Job: join a piston rod to a pair of connecting rods. Each machine has two, so 240 a year.

Take the wrist pin's axis as datum. The pin is 15 mm, hardened, and must neither turn nor slide in your part, since needle bearings and guide rollers run on it. The connecting rods stand on the pin to either side with 29.2 mm between their inner faces. The piston rod is 25 mm thick; its shoulder, chamfered 1 mm, comes 40 mm behind the pin, and its M16 × 1.5 nose reaches 19 mm further forward.

The rod pushes with up to 5.5 kN. Side force goes from the pin straight into the rollers. A hose rail passes 21 mm above the rod's axis. The place is dry, covered, and hard to reach once built.

A plain block does this, milled from C45 with the pin's hole reamed. It is 29 mm wide, which leaves 0.1 mm to each connecting rod, and 30 mm high, 6 mm under the hose rail.

The rod's thrust should not hang on its thread, so the shoulder bears on the back face. Between the 17 mm mouth of the thread and the rod's chamfer there are 188 mm² of contact, or 29 MPa at 5.5 kN. On the pin the same force makes 5,500 / (15 × 29) = 13 MPa.

The M16 × 1.5 thread is 22 mm deep and takes the 19 mm nose. Its drill point still ends 2 mm short of the pin's hole. From the top an M6 thread runs down into that hole, for a set screw that holds the pin. The front corners are rounded to 9 mm.

The model, in CadQuery:

```python
"""Crosshead."""

from math import radians, tan
import cadquery as cq

LEAD = 0.5  # lead-in chamfer
SLIP = 0.04  # slip fit; half of it is added to the pin's hole
ROD_M = 16
ROD_PITCH = 1.5
CROSS_FRONT, CROSS_BACK, CROSS_H, CROSS_W = -15, 40, 30, 29
WRIST_D = 15

ROD_DEPTH, ROD_DRILL_DEPTH = 22, 26
rod_r = ROD_M / 2
drill_r = (ROD_M - ROD_PITCH) / 2
pin_d = WRIST_D + SLIP / 2

# Threaded hole for the rod, with its drill point
rod_hole = (
    cq.Workplane("XY")
    .polyline([
        (CROSS_BACK, 0),
        (CROSS_BACK, rod_r + LEAD),
        (CROSS_BACK - LEAD, rod_r),
        (CROSS_BACK - ROD_DEPTH, rod_r),
        (CROSS_BACK - ROD_DEPTH, drill_r),
        (CROSS_BACK - ROD_DRILL_DEPTH, drill_r),
        (CROSS_BACK - ROD_DRILL_DEPTH - drill_r / tan(radians(59)), 0),
    ])
    .close()
    .revolve(360, (0, 0), (1, 0))
)

crosshead = (
    cq.Workplane("XY", origin=(CROSS_FRONT, 0, 0))
    .box(CROSS_BACK - CROSS_FRONT, CROSS_W, CROSS_H, centered=(False, True, True))
    .edges("|Y and <X")
    .fillet(9)
    # Wrist pin
    .faces(">Y")
    .workplane(origin=(0, 0, 0))
    .cskHole(pin_d, pin_d + 2 * LEAD, 90)
    # M6 set screw, down into the pin's hole
    .faces(">Z")
    .workplane(origin=(0, 0, 0))
    .hole(6, CROSS_H / 2 - 4)
    .cut(rod_hole)
)

result = crosshead
```
